- This cap closes the top of an outdoor drone and holds its satellite receiver, which needs a clear view of the sky.
- Datum: the hull's axis and its round rim, 72.4 mm across. Heights are above the rim.
- Six hull bosses, 3.6 mm across and 0.8 high, stand at radius 32.5, every 60 degrees from 0. They take 1.6 mm screws from above.
- A 3 mm post, 2 mm high, stands at radius 31.3 and 15 degrees.
- Receiver board: 52 mm across, 1.2 thick, underside at 16.5. Its 1.8 mm screw holes lie at radius 22, at 90, 235 and 305 degrees. A ceramic antenna 30 mm square and 8 high stands on it.
- The board carries compasses, so the cap must go on in one position only.
- Rain, dew and sun; no load but handling.
- 60,000 a year.

Metal over the antenna would block it, so the cap is PC-ABS, injection moulded with a straight pull. A skirt stands on the rim. Above it a cone narrows from 61 to 55 mm, close round the board, and the roof is 1.2 mm thick. Its inside is 3.6 mm above the antenna.

Three bosses hang from the roof and take the board's screws from below. Their uneven angles let the board fit one way only.

Six evenly spaced screws would let the cap go on in six positions. Five 1 mm ribs inside the skirt prevent that. They stand at the post's angle plus 60, 120, 180, 240 and 300 degrees and reach down to the rim, so in each wrong position one of them lands on the 2 mm post. The screw heads sit in 3.4 mm recesses, 2 mm above the rim.

CAD program (build123d, mm):

```python
"""Antenna cap. z = 0 is the ground that the drone stands on; the rim, the brief's datum, is at z = 93.5."""

import math
from build123d import *

WALL = 1.2
RIM_R = 36.2
RIM_Z = 93.5
SMALL_BOSS, SMALL_PILOT, SMALL_CLEAR, SMALL_RECESS = 3.6, 1.25, 1.8, 3.4
CORNERS = {"front left": (-1, -1), "front right": (1, -1), "rear right": (1, 1), "rear left": (-1, 1)}
CAP = [(RIM_R, RIM_Z), (36.1, 94.6), (30.5, 100.3), (27.7, 119), (26.2, 121.4), (25.7, 121.4)]
CAP_TOP, CAP_FLAT_R = 124, 22
CAP_SCREW_R, CAP_SEAT_Z = 32.5, 95.5
CAP_KEY_ANGLE = 15
RECEIVER_Z = 110
RECEIVER_T = 1.2
RECEIVER_SCREW_R = 22


def tan(degrees):
    return math.tan(math.radians(degrees))


def polar(r, degrees):
    return r * math.cos(math.radians(degrees)), r * math.sin(math.radians(degrees))


def ring_of(r, count, start=0):
    return [polar(r, start + k * 360 / count) for k in range(count)]


def four(x, y):
    return [(sx * x, sy * y) for sx, sy in CORNERS.values()]


CAP_SCREWS = ring_of(CAP_SCREW_R, 6)
RECEIVER_SCREWS = [polar(RECEIVER_SCREW_R, a) for a in (90, 235, 305)]  # uneven, so that the compasses fit one way only


def peg(d, root, tip, draft=0.6):
    """A round boss or core pin along z: d across at its tip, wider toward its root."""
    radii = (d / 2 + abs(tip - root) * tan(draft), d / 2)[:: 1 if tip > root else -1]
    base = Plane.XY.offset(min(root, tip))
    return Solid.make_cone(*radii, abs(tip - root), base) if draft else Solid.make_cylinder(d / 2, abs(tip - root), base)


def bore(d, z0, z1):
    return peg(d, z0, z1, 0)


def faceted(rings, radius=0):
    """A solid of flat faces through rings of points; the edges that run from ring to ring are rounded."""
    sides = [[a[k - 1], a[k], b[k], b[k - 1]] for a, b in zip(rings, rings[1:]) for k in range(len(a))]
    solid = Solid(Shell([Face(Wire.make_polygon(points)) for points in (rings[0], *sides, rings[-1])])).fix()
    middles = [(Vector(side[1]) + Vector(side[2])) / 2 for side in sides]
    return solid.fillet(radius, [e for e in solid.edges() if any((e @ 0.5 - m).length < 0.001 for m in middles)]) if radius else solid


def rib(length, width, root, tip, at=(0, 0), draft=0.6, radius=0):
    """A rib or pocket along z: length by width at its tip, larger toward its root."""
    grown = ((root, abs(tip - root) * tan(draft)), (tip, 0))
    return faceted([[(at[0] + x, at[1] + y, z) for x, y in four(length / 2 + g, width / 2 + g)] for z, g in grown], radius)


def turned(points):
    """A solid of revolution from (radius, height) points."""
    return Solid.revolve(Face(Wire.make_polygon([(r, 0, z) for r, z in points])), 360, Axis.Z)


def cap_room():
    return turned([(0, RIM_Z), (34.9, RIM_Z), (34.85, 94.2), (29.35, 99.8), (26.55, 118.6), (24.6, 121.2), (CAP_FLAT_R, CAP_TOP - WALL), (0, CAP_TOP - WALL)])


def cap_recesses():
    return [Pos(at) * peg(SMALL_RECESS, CAP[2][1] + 1, CAP_SEAT_Z) for at in CAP_SCREWS]


with BuildPart() as p:
    with BuildSketch(Plane.XZ):
        with BuildLine():
            Polyline((CAP_FLAT_R, CAP_TOP), (0, CAP_TOP), (0, RIM_Z), *CAP)
            TangentArc((CAP_FLAT_R, CAP_TOP), CAP[-1], tangent=(1, 0))
        make_face()
    outside = revolve(axis=Axis.Z)
    add(cap_room(), mode=Mode.SUBTRACT)
    for at in CAP_SCREWS:
        add(Pos(at) * peg(5.7, CAP[2][1], RIM_Z) & outside)
    add(cap_recesses(), mode=Mode.SUBTRACT)
    with Locations(*CAP_SCREWS):
        add(peg(SMALL_BOSS + 0.2, RIM_Z, CAP_SEAT_Z - WALL, 5), mode=Mode.SUBTRACT)
        add(bore(SMALL_CLEAR, RIM_Z, CAP_SEAT_Z), mode=Mode.SUBTRACT)
    for turn in range(60, 360, 60):  # in each wrong place one of these ribs lands on the key post
        add(Rot(0, 0, CAP_KEY_ANGLE + turn) * rib(6, 1, CAP[2][1], RIM_Z, (CAP_SCREW_R + 0.1, 0)) & outside)
    with Locations(*RECEIVER_SCREWS):
        add(peg(SMALL_BOSS, CAP_TOP - 0.9, RECEIVER_Z + RECEIVER_T))
        add(bore(SMALL_PILOT, RECEIVER_Z, RECEIVER_Z + 6.5), mode=Mode.SUBTRACT)

result = p.part
```
